A paste pump's barrel lies in two lower supports. The part wanted is the removable upper half that holds it down, one on each support, 600 a year.

Datum: the barrel's axis.
- Barrel: polished stainless tube, 76 mm outside.
- Lower support: aluminium, 110 mm wide and 15 mm thick, with a 76 mm hollow. Its top face lies 0.5 mm below the axis and has M6 threads, 13 mm deep, 46 mm to each side.
- The paste pushes the barrel along its axis with up to 1178 N. The two supports must hold this by themselves, 590 N each.
- It comes off from above after every shift, with a hexagon key.
- Warm water and detergent.

Only friction can hold a smooth tube along its axis, so the strap must squeeze it. I start the strap 0.5 mm above the axis. With the lower half this leaves a 1 mm gap, and the screws load the barrel before the faces can meet.

With a friction coefficient of 0.15 on two halves, 590 N needs 590 / 0.3 = 1970 N of clamping, or about 1 kN for each M6 screw. That is a light load for M6.

I mill the strap from 6061 aluminium, 110 x 15 mm like the support, and anodise it. It rises to 43 mm, which leaves 5 mm over the barrel. The screw heads sit in 11 mm counterbores, 20 mm above the axis. A 30 mm screw then reaches 10 mm below the axis and holds in 9.5 mm of thread.

The part in CadQuery (millimetres):

```python
"""Barrel strap."""

import cadquery as cq

BARREL_D = 76
SUPPORT_T = 15
SUPPORT_W = 110
SUPPORT_TOP = 43
SUPPORT_GAP = 1
SUPPORT_SCREWS = (-46, 46)
SUPPORT_SEAT = 20

barrel = cq.Workplane("XY").circle(BARREL_D / 2).extrude(SUPPORT_T, both=True)

half = (
    cq.Workplane("XY", origin=(0, SUPPORT_GAP / 2, 0))
    .box(SUPPORT_W, SUPPORT_TOP - SUPPORT_GAP / 2, SUPPORT_T, centered=(True, False, True))
    .cut(barrel)
    .faces(">Y")
    .workplane(origin=(0, SUPPORT_TOP, 0))
    .pushPoints([(x, 0) for x in SUPPORT_SCREWS])
    .cboreHole(6.6, 11, SUPPORT_TOP - SUPPORT_SEAT)
)

result = half
```
